Housing for a frameless motor, joining a front mount to a rear cap. It holds the stator against 0.47 Nm and at a known angle. Volume: 24 a year; section limit 70 x 70 mm.

From the front face, with angles from the stator's key:
- Stator: 45.94 mm diameter, from 8 to 36 mm, inserted from the front. Windings extend 4 mm at each end, 42 mm across. Key: 2 x 2 x 20 mm, its top at 24 mm radius.
- Mount: 58 mm rim, 45.96 mm spigot 2 mm long; four M2.5 screws on a 52 mm circle, first at 75°.
- Cap: 55.96 mm diameter, from 54 to 58 mm; four M2.5 screws on a 49.2 mm circle, first at 30°.
- A 2 mm dowel at each joint, 25.5 mm radius, 180°, set 5 mm deep.
- Cable clip: M2 screw from outside at 5 mm, 30°.

Round fits at both ends and a round stator make this a turned part, in 6061 aluminium, which also carries the motor's heat outward.

The 46 mm bore takes both the spigot and the stator. At 36 mm it steps down to 44 mm, and this 1 mm shoulder stops the stator in its place. With 58 mm outside, the wall is 6 mm at the front and 7 mm behind the stator, enough for M2.5 threads 7 mm deep at both ends.

The keyway is 2 mm wide and reaches 24 mm radius. It runs on past the stator and opens into the cap's seat, so a broach can pass right through.

The cap sits in a 56 mm recess, 4 mm deep, flush with the end. The rim round it is only 1 mm thick; it centres the cap and the screws hold it. Dowel holes opposite the key fix the angle at both joints.

CAD program (CadQuery, mm):

```python
"""Motor can. Its keyway lies along X."""

from math import cos, radians, sin
import cadquery as cq

LEAD_IN = 0.3
PITCH = {2: 0.4, 2.5: 0.45, 3: 0.5, 4: 0.7}
SMALL = 2
MEDIUM = 2.5
CLIP_X = 24
CLIP_ANGLE = 0
MOUNT_T = 14
MOTOR_D, RIM_T, MOTOR_END_X = 58, 5, 77
MOTOR_SCREW_R = 26
STATOR_D = 46
STATOR_X = 27
STACK = 28
CAN_X = MOUNT_T + RIM_T
CAN_LENGTH = MOTOR_END_X - CAN_X
CAN_BORE, CAN_THREAD = 44, 7
KEY_W = 2
KEY_ANGLE = -30
DOWEL_D = 2
DOWEL_LENGTH = 8
DOWEL_PROUD = 3
DOWEL_R = 25.5
CAP_D = 56
CAP_T = 4
CAP_SCREW_R = 24.6


def polar(r, angle):
    return r * cos(radians(angle)), r * sin(radians(angle))


def circle_of(r, start):
    """Four places, a quarter turn apart."""
    return [polar(r, start + 90 * k) for k in range(4)]


def flank_at(distance, angle, z=0):
    """A face that looks outward at this angle; its X runs along the can's axis."""
    return cq.Plane(origin=(*polar(distance, angle), z), xDir=(0, 0, 1), normal=(*polar(1, angle), 0))


def holes(points, z, way, d, depth):
    """Holes into a face at height z that looks up (way 1) or down (way -1)."""
    return cq.Workplane("XY", origin=(0, 0, z)).pushPoints(points).circle(d / 2).extrude(-way * depth)


def drill_depth(d, thread):
    return thread + 2.5 * PITCH[d]


def tapped(points, z, way, d, thread):
    """A blind thread and the core hole under it."""
    return holes(points, z, way, d, thread).union(
        holes(points, z, way, d - PITCH[d], drill_depth(d, thread))
    )


def turned(*points):
    """A body of revolution about Z, from (diameter, z) corners."""
    section = cq.Workplane("XZ").polyline([(d / 2, z) for d, z in points]).close()
    return section.revolve(360, (0, 0, 0), (0, 1, 0))


STATOR_SEAT = STATOR_X + STACK - CAN_X
KEYWAY_TOP = (STATOR_D + KEY_W) / 2
CAP_SCREWS = circle_of(CAP_SCREW_R, -KEY_ANGLE)
CAN_SCREWS = circle_of(MOTOR_SCREW_R, 45 - KEY_ANGLE)
DOWEL_DEPTH = DOWEL_LENGTH - DOWEL_PROUD
CLIP_SEAT = flank_at(MOTOR_D / 2, CLIP_ANGLE - KEY_ANGLE, CLIP_X - CAN_X)

c, floor = LEAD_IN, CAN_LENGTH - CAP_T
can = turned((STATOR_D + 2 * c, 0), (MOTOR_D, 0), (MOTOR_D, CAN_LENGTH - c), (MOTOR_D - 2 * c, CAN_LENGTH),
             (CAP_D + 2 * c, CAN_LENGTH), (CAP_D, CAN_LENGTH - c), (CAP_D, floor), (CAN_BORE, floor),
             (CAN_BORE, STATOR_SEAT), (STATOR_D, STATOR_SEAT), (STATOR_D, c))
can = can.cut(cq.Workplane("XY").box(KEYWAY_TOP, KEY_W, floor, centered=(False, True, False)))
can = can.cut(tapped(CAN_SCREWS, 0, -1, MEDIUM, CAN_THREAD))
can = can.cut(tapped(CAP_SCREWS, floor, 1, MEDIUM, CAN_THREAD))
for z, way in ((0, -1), (floor, 1)):
    can = can.cut(holes([(-DOWEL_R, 0)], z, way, DOWEL_D, DOWEL_DEPTH))
can = can.cut(cq.Workplane(CLIP_SEAT).circle(SMALL / 2).extrude(-MOTOR_D / 2))

result = can
```
